- Top stage of a telescopic fork; it carries half of a 300 kg pallet, 800 deep, and slides 500 each way on the stage below.
- Datum: middle of the fork, at the height of the rollers' axes.
- The stage below is 150 wide, 1,060 long, its top at +20. Tracks in its sides take stud rollers, 26 in diameter, with M10 shanks 23 long and shoulders at x = ±78.
- Fixed side plates below, from x = ±78 to ±90, reach up to -18.
- A rack, 20 x 20 x 1,030, hangs in the middle with its back at +22; it has M6 threads at y = ±175 and ±480. A stop block at x = -25 has M6 threads at y = ±7.5.
- End stops at both ends: M6 at x = ±86.5, heights -4 and +18.
- The slot in the deck is 235 wide.
- Dusty, indoors. 80 a year.

This stage has to reach over the one below and hold rollers on both sides of it, so its section is an inverted channel, the same over the whole length. Eighty pieces use about 85 m a year, enough for a simple open extrusion die, and no wide block has to be hollowed out.

The channel is 190 wide and 44 high. Its 8 mm web lies on the rack's back, 2 above the sliding stage. The legs are 17 thick: the shank passes through and leaves 6 for a thin nut, and the leg's end still has room for M6 threads. They stop 4 above the fixed plates.

Five rollers a side, 245 apart, keep three engaged at full reach. The pallet's outer half then bends the channel with 0.74 kN x 0.2 m, about 13 MPa at the roller holes in 6061-T6.

Screws for rack and stop are countersunk, so the top stays flat. Anodising resists scuffing.

The part in CadQuery (millimetres):

```python
"""Fork top. An extruded channel along Y. Z counts up from the floor, with the fork lowered: the brief's datum, the height of the rollers' axes, is at z = 570."""

import cadquery as cq

FORK_TOP = 600
FORK_W = 190
FORK_L = 1060
FORK_WEB = 8
FORK_LEG_Z = 556
END_SCREWS = [(x, z) for x in (-86.5, 86.5) for z in (566, 588)]
FORK_IN = 78
HIGH_TRACK = 570
ROLLER_YS = (-490, -245, 0, 245, 490)
STOP_X = -25
STUD_HOLE = 10
RACK_BACK_HOLES = (-480, -175, 175, 480)
PITCH = {3: 0.5, 4: 0.7, 5: 0.8, 6: 1, 8: 1.25, 10: 1.5, 12: 1.75}
FREE = {3: 3.4, 4: 4.5, 5: 5.5, 6: 6.6, 8: 9, 10: 11, 12: 13.5}
SUNK = 2.24  # ISO 10642 head, in diameters
SIDES = (-1, 1)


def tapped(part, plane, points, m, depth, way):
    """Cut tapped holes from a workplane; way is 1 along its normal, -1 against it."""
    for d, deep in ((m, depth), (m - PITCH[m], depth + 2.5 * PITCH[m])):
        part = part.cut(plane.pushPoints(points).circle(d / 2).extrude(way * deep))
    return part


TOP_SCREWS = [(0, y) for y in RACK_BACK_HOLES] + [(STOP_X, y) for y in (-7.5, 7.5)]

base = cq.Workplane("XY", origin=(0, 0, FORK_LEG_Z))
channel = (
    base.box(2 * FORK_IN, FORK_L, FORK_TOP - FORK_WEB - FORK_LEG_Z, centered=(True, True, False))
    .edges("|Y and >Z")
    .fillet(2)
)
part = (
    base.box(FORK_W, FORK_L, FORK_TOP - FORK_LEG_Z, centered=(True, True, False))
    .edges("|Y and >Z")
    .fillet(3)
    .cut(channel)
    .edges("|Y and <Z")
    .fillet(1)
)

for s in SIDES:
    part = part.cut(
        cq.Workplane("YZ", origin=(s * FORK_W / 2, 0, 0))
        .pushPoints([(y, HIGH_TRACK) for y in ROLLER_YS])
        .circle(STUD_HOLE / 2)
        .extrude(-s * 20)
    )

part = (
    part.copyWorkplane(cq.Workplane("XY", origin=(0, 0, FORK_TOP)))
    .pushPoints(TOP_SCREWS)
    .cskHole(FREE[6], SUNK * 6 + 0.6, 90, depth=FORK_WEB)
)

for s in SIDES:
    part = tapped(part, cq.Workplane("XZ", origin=(0, s * FORK_L / 2, 0)), END_SCREWS, 6, 14, s)

result = part
```
